Design the cover of a standard-size RC servo. It closes the gearbox, holds the shafts' upper ends and hangs the servo in its tray. Datum: middle of the servo's underside, z up, output toward +y; mm.
- Tray: top face z 27, cut-out 41 x 20.5, four 4.4 holes on 48.5 x 10.
- Body below: seam z 21, locating rim 17.94 x 38.24 up to z 22.4, its corners cut out round 4 mm screw bosses; 2 mm thread-forming screws on 15.3 x 35.8, tips at z 27.4.
- Output, y 10: bush 10 x 2 from z 35.4, 40 N sideways; shaft 5.93; horn from z 38.5; wheel 17.3 across, z 26.5 to 31.3.
- Its lug, 2.44 wide, 7.4 in radius, up to z 34.3, points to +y; stop it 95 degrees each way against 0.35 N m.
- Pins 1.5: y -1.4, top z 37.1, under it a 14.5 wheel up to z 34.8; y -10.4, top z 36.3, gear up to z 34.9.
- Label 15.4 x 9.8 x 0.2, y -11.
- 100,000 a year.

This is an ABS moulding, parted at the underside of the tabs so that the walls draft away both up and down. Inside it is 18 x 38.3 mm, with walls of about 1 mm, which leaves the output wheel 0.24 mm a side.

The tabs are 2.5 mm thick, each with a bead along its root and a stiffening rib. The shoulder falls to z 33.5 at the label end, so a level hood, with its top at z 37.1, keeps room over the two pin gears. A small round boss gives 1 mm of roof over the taller pin.

The bush presses into a 9.92 mm seat and the pins into 1.48 mm ones. The two stops are boxes on the side walls, hollow with 1 mm walls so that they don't sink. Tapered pilot holes give the screws about 6 mm of thread, three diameters. The label lies in a field 0.2 mm deep, flush with the hood.

The boss round the output shaft ends at z 38.2. The horn begins at z 38.5 and the shaft can sink by its 0.1 mm of end play, so on a boss that reached up to z 38.5 the horn could rub. The lower boss leaves at least 0.2 mm under the horn and 0.8 mm of plastic over the bush.

CAD program (CadQuery, mm):

```python
"""Top case."""

from math import hypot, radians, tan
import cadquery as cq

CASE_W, CASE_L, CASE_R = 20.2, 40.5, 1.5
DRAFT = 0.6
EASE = 0.1  # draft on the diameter of a short boss or bore
COVE = 0.4  # inside corners
SEAM_HIGH = 21.0
SKIRT_TOP, SKIRT_IN = 23.3, 0.15
SKIRT_R = 1.0  # below the tabs the top case's corners are tighter, which leaves a small ledge on each
NICK_Y, NICK_L, NICK_H = 0.8, 2.6, 0.5  # in the step of the right wall
LEAD_IN = 0.3
TAB_Z, TAB_T, TAB_W, TAB_SPAN, TAB_R = 27.0, 2.5, 18.0, 55.4, 0.5
MOUNT_D, MOUNT_X, MOUNT_Y = 4.4, 10.0, 48.5
TAB_ROOT = 0.6
RIB_W, RIB_END, RIB_HIGH, RIB_LOW = 0.9, 23.4, 1.6, 0.4
SHOULDER_Z, SHOULDER_LOW, SHOULDER_R = 36.4, 33.5, 0.7
SLOPE_Y, NOSE_Y = -3.0, 17.0
HOOD_W, HOOD_Z, HOOD_DRAFT, HOOD_R = 17.2, 37.1, 5, 0.25
HOOD_FRONT, HOOD_FRONT_FOOT, HOOD_REAR, HOOD_REAR_FOOT = -16.6, -18.9, 18.3, 19.7
GROOVE_FRONT, GROOVE_REAR, GROOVE_D = -1.9, 0.2, 6.8
FIELD_W, FIELD_FRONT, FIELD_REAR, FIELD_DEEP = 16.0, -16.0, -2.5, 0.2
BOSS_FOOT_D, BOSS_TOP_D, BOSS_Z, BOSS_HOLE = 12.4, 10.7, 38.2, 6.5  # ends 0.3 under the horn, which can sink by the end play
CAP_FOOT_D, CAP_TOP_D, CAP_Z = 5.0, 4.4, 38.2
LABEL_R = 0.4
ROOF, HOOD_WALL = 1.0, 1.1
STAGE_2 = (0.3, 10, 50, 0.4, -0.4, 0.03)
STAGE_4 = (0.5, 12, 33, 0.3, 0, 0.01)
CENTRES_2, CENTRES_4 = [module * ((small + large) / 2 + sum(shifts)) for module, small, large, *shifts, _ in (STAGE_2, STAGE_4)]
OUTPUT_Y = 10.0
MIDDLE_Y = OUTPUT_Y - CENTRES_4
END_Y = MIDDLE_Y - CENTRES_2
TRAVEL = 95  # degrees each way, to the stops
END_PLAY = 0.1  # at each thrust face of the case
FACE_GAP = 0.5  # between wheels that pass over each other; end play takes up half of it at most
PIN_D, MIDDLE_PIN_L, END_PIN_L = 1.5, 15.8, 9.8  # needle rollers DIN 5402-3, which are never longer than this
MIDDLE_PIN_Z, END_PIN_Z = 21.3, 26.5
PIN_SEAT = PIN_D - 0.02  # a light press all round, in the body below and in the top case
PIN_BOSS_D = 3.6
GEAR1_Z, GEAR1_FACE, GEAR2_FACE, OUTPUT_FACE, GEAR3_FACE = 23.0, 1.0, 1.5, 4.8, 3.0
GEAR2_Z = GEAR1_Z + GEAR1_FACE + FACE_GAP
GEAR3_Z = OUTPUT_Z = GEAR2_Z + GEAR2_FACE + FACE_GAP
GEAR3_PINION_L = OUTPUT_FACE + FACE_GAP
GEAR3_L = GEAR3_PINION_L + GEAR3_FACE
GEAR2_L = GEAR3_Z + GEAR3_L + END_PLAY - GEAR2_Z
LUG_W = 2.4
BUSH_D = 10.0
BUSH_L = 2.0
BUSH_Z = SHOULDER_Z - ROOF
BUSH_SEAT = BUSH_D - 0.08  # pressed all round
STOP_R, STOP_L, STOP_WALL, STOP_PLAY = 5.3, 3.6, 1.0, 0.02
STOP_Z = OUTPUT_Z + OUTPUT_FACE + FACE_GAP
GEARBOX_W, GEARBOX_L, GEARBOX_R = 18.0, 38.3, 0.6  # inside the top case
SCREW_X, SCREW_Y = 15.3, 35.8
SCREW_HOLE = 2.2
SCREW_PILOT = 1.6
SCREW_PILOT_TOP = 32.2
TOP_BOSS_D = 4.0
SLOPE = tan(radians(DRAFT))
CORNERS = [(sx * SCREW_X / 2, sy * SCREW_Y / 2) for sx in (-1, 1) for sy in (-1, 1)]


def level(z, y=0):
    return cq.Workplane("XY", origin=(0, y, z))


def rounded(w, l, r):
    return cq.Sketch().rect(w, l).vertices().fillet(r)


def turned(*points, y=0):
    """A solid about the upright axis at y, through (diameter, z) points from the bottom up."""
    outline = [(0, points[0][1]), *[(d / 2, z) for d, z in points], (0, points[-1][1])]
    return cq.Workplane("XZ", origin=(0, y, 0)).polyline(outline).close().revolve(360, (0, 0, 0), (0, 1, 0))


def seat(d, mouth, floor, y):
    """A round blind hole that grips a pin or the bush, with a lead-in at its mouth."""
    return turned((d + 2 * LEAD_IN, mouth), (d, mouth + LEAD_IN), (d, floor), y=y)


def skirt(w, l, r, top, bottom):
    """A rounded block of the given size at its top, drafted to be smaller at its bottom."""
    draw = (top - bottom) * SLOPE
    return (
        level(bottom)
        .placeSketch(
            rounded(w - 2 * draw, l - 2 * draw, r - draw),
            rounded(w, l, r).moved(cq.Location((0, 0, top - bottom))),
        )
        .loft(ruled=True)
    )


def shoulder_block(down):
    """All that lies under the top case's shoulder line, or that much lower."""
    end = CASE_L / 2
    fall = (SHOULDER_Z - SHOULDER_LOW) / (end + SLOPE_Y)
    nose = (SHOULDER_Z - SHOULDER_LOW) / (end - NOSE_Y)
    inward = down * (hypot(1, nose) - 1) / nose
    outline = [
        (-end - 1, 0),
        (end + 1, 0),
        (end + 1, SHOULDER_LOW - nose * (1 + inward) - down),
        (NOSE_Y - inward, SHOULDER_Z - down),
        (SLOPE_Y, SHOULDER_Z - down),
        (-end - 1, SHOULDER_LOW - fall - down),
    ]
    return cq.Workplane("YZ").polyline(outline).close().extrude(CASE_W, both=True)


def hood_block(inset):
    """The level hood with its sloping ends, or the room inside it."""
    foot = SHOULDER_LOW - 0.5 - inset
    share = (HOOD_Z - foot) / (HOOD_Z - SHOULDER_LOW)
    front, rear = (HOOD_FRONT_FOOT - HOOD_FRONT) * share, (HOOD_REAR_FOOT - HOOD_REAR) * share
    spread = (HOOD_Z - foot) * tan(radians(HOOD_DRAFT))
    half = HOOD_W / 2 - inset
    across = (
        cq.Workplane("XZ")
        .polyline([(-half - spread, foot), (half + spread, foot), (half, HOOD_Z), (-half, HOOD_Z)])
        .close()
        .extrude(CASE_L, both=True)
    )
    return (
        cq.Workplane("YZ")
        .polyline([(HOOD_FRONT + front + inset, foot), (HOOD_REAR + rear - inset, foot), (HOOD_REAR - inset, HOOD_Z), (HOOD_FRONT + inset, HOOD_Z)])
        .close()
        .extrude(CASE_W, both=True)
        .intersect(across)
    )


def roof_rim(block):
    """The edges where a block's upward faces meet its walls."""
    roof = block.faces().filter(lambda face: face.normalAt().z > 0.3).vals()
    edges = [edge for face in roof for edge in face.Edges()]
    return block.newObject([edge for edge in edges if sum(edge.isSame(other) for other in edges) == 1])


def top_case_skin():
    skin = (
        level(TAB_Z)
        .placeSketch(rounded(CASE_W, CASE_L, CASE_R))
        .extrude(HOOD_Z - TAB_Z, taper=DRAFT)
        .intersect(shoulder_block(0))
    )
    skin = roof_rim(skin).fillet(SHOULDER_R)
    nick = cq.Workplane("XY", origin=(CASE_W / 2 - SKIRT_IN, NICK_Y, SKIRT_TOP)).box(2 * SKIRT_IN, NICK_L, NICK_H, centered=(False, True, False))
    skin = (
        skin.union(skirt(CASE_W, CASE_L, SKIRT_R, TAB_Z, SKIRT_TOP))
        .cut(nick)
        .union(skirt(CASE_W - 2 * SKIRT_IN, CASE_L - 2 * SKIRT_IN, SKIRT_R - SKIRT_IN, SKIRT_TOP, SEAM_HIGH))
    )

    # the groove between the two fields
    deep = HOOD_Z - SHOULDER_Z
    groove = (
        level(SHOULDER_Z, MIDDLE_Y)
        .circle(GROOVE_D / 2)
        .extrude(deep)
        .cut(level(SHOULDER_Z, GROOVE_FRONT - GROOVE_D / 2).rect(CASE_W, GROOVE_D).extrude(deep))
        .union(level(SHOULDER_Z, (GROOVE_FRONT + GROOVE_REAR) / 2).rect(CASE_W, GROOVE_REAR - GROOVE_FRONT).extrude(deep))
    )
    # label field
    field = (
        level(HOOD_Z - FIELD_DEEP, (FIELD_FRONT + FIELD_REAR) / 2)
        .placeSketch(rounded(FIELD_W, FIELD_REAR - FIELD_FRONT, LABEL_R))
        .extrude(FIELD_DEEP)
        .cut(level(HOOD_Z - FIELD_DEEP, MIDDLE_Y).circle(GROOVE_D / 2).extrude(FIELD_DEEP))
    )
    hood = hood_block(0).edges("not <Z").fillet(HOOD_R).cut(groove).cut(field)

    boss = turned((BOSS_FOOT_D, SHOULDER_Z), (BOSS_FOOT_D, HOOD_Z), (BOSS_TOP_D, BOSS_Z), y=OUTPUT_Y).faces(">Z").edges().fillet(HOOD_R)
    cap = turned((CAP_FOOT_D, SHOULDER_Z), (CAP_TOP_D, CAP_Z), y=MIDDLE_Y).faces(">Z").edges().fillet(HOOD_R)

    tabs = (
        level(TAB_Z)
        .placeSketch(rounded(TAB_W, TAB_SPAN, TAB_R))
        .extrude(TAB_T, taper=1)
        .faces(">Z")
        .edges()
        .chamfer(HOOD_R)
    )
    face, root = TAB_Z + TAB_T, CASE_L / 2 - EASE
    # bead along each tab's root
    bead = (
        cq.Workplane("YZ")
        .polyline([(-root - TAB_ROOT, face), (root + TAB_ROOT, face), (root, face + TAB_ROOT), (-root, face + TAB_ROOT)])
        .close()
        .extrude(CASE_W / 2 - CASE_R, both=True)
    )
    # stiffening ribs
    ribs = (
        cq.Workplane("YZ")
        .polyline([
            (-RIB_END, face), (RIB_END, face), (RIB_END - EASE, face + RIB_LOW), (root, face + RIB_HIGH),
            (-root, face + RIB_HIGH), (-RIB_END + EASE, face + RIB_LOW),
        ])
        .close()
        .extrude(RIB_W / 2, both=True)
    )
    tabs = tabs.union(bead).union(ribs)

    skin = skin.union(hood).union(boss).union(cap).union(tabs)
    mount = turned((MOUNT_D - 2 * TAB_T * SLOPE, TAB_Z), (MOUNT_D, TAB_Z + TAB_T))
    for sx in (-1, 1):
        for sy in (-1, 1):
            skin = skin.cut(mount.translate((sx * MOUNT_X / 2, sy * MOUNT_Y / 2, 0)))
    return skin


def stop_outline(y, grow):
    """A box about y that is open on its far side, with all its walls that much fatter on each face."""
    near, far = STOP_R - grow, STOP_R + CASE_W / 4 + grow
    back = STOP_R + STOP_WALL + grow
    outer, inner = STOP_L / 2 + grow, STOP_L / 2 - STOP_WALL - grow
    return [
        (near, y - outer), (far, y - outer), (far, y - inner), (back, y - inner),
        (back, y + inner), (far, y + inner), (far, y + outer), (near, y + outer),
    ]


def gearbox_room():
    """The hollow of the top case, less its bosses and stops."""
    tall = HOOD_Z - SEAM_HIGH
    room = (
        level(SEAM_HIGH)
        .placeSketch(rounded(GEARBOX_W, GEARBOX_L, GEARBOX_R))
        .extrude(tall, taper=DRAFT)
        .intersect(shoulder_block(ROOF))
    )
    room = roof_rim(room).fillet(COVE)
    front = level(0, -CASE_L).box(CASE_W, CASE_L, SHOULDER_Z - ROOF, centered=(True, False, False))
    room = room.union(hood_block(HOOD_WALL).intersect(front))

    screw_boss = turned((TOP_BOSS_D, SEAM_HIGH), (TOP_BOSS_D + 2 * tall * SLOPE, HOOD_Z))
    for x, y in CORNERS:
        room = room.cut(screw_boss.translate((x, y, 0)))
    for y, z in ((MIDDLE_Y, GEAR3_Z + GEAR3_L + END_PLAY), (END_Y, GEAR2_Z + GEAR2_L + END_PLAY)):
        room = room.cut(turned((PIN_BOSS_D, z), (PIN_BOSS_D + 4 * EASE, z + 2 * ROOF), y=y))
    for side in (-1, 1):  # the two stops that the output gear's lug meets: boxes on the side walls, open below
        y = side * (LUG_W / 2 + STOP_L / 2 + STOP_PLAY)
        high = SHOULDER_Z - STOP_Z
        stop = (
            level(STOP_Z, OUTPUT_Y)
            .transformed(rotate=(0, 0, 90 + side * TRAVEL))
            .polyline(stop_outline(y, 0))
            .close()
            .workplane(offset=high)
            .polyline(stop_outline(y, high * SLOPE))
            .close()
            .loft(ruled=True)
        )
        room = room.cut(stop)
    return room


case = (
    top_case_skin()
    .cut(gearbox_room())
    .cut(seat(BUSH_SEAT, BUSH_Z, BUSH_Z + BUSH_L, OUTPUT_Y))
    .cut(turned((BOSS_HOLE, BUSH_Z), (BOSS_HOLE, BOSS_Z), y=OUTPUT_Y))
)
for y, gear_top, pin_top in ((MIDDLE_Y, GEAR3_Z + GEAR3_L, MIDDLE_PIN_Z + MIDDLE_PIN_L), (END_Y, GEAR2_Z + GEAR2_L, END_PIN_Z + END_PIN_L)):
    case = case.cut(seat(PIN_SEAT, gear_top + END_PLAY, pin_top + END_PLAY, y))
screw = turned((SCREW_HOLE, SEAM_HIGH), (SCREW_PILOT + EASE / 2, SEAM_HIGH + LEAD_IN), (SCREW_PILOT - 1.5 * EASE, SCREW_PILOT_TOP))
for x, y in CORNERS:
    case = case.cut(screw.translate((x, y, 0)))

result = case
```
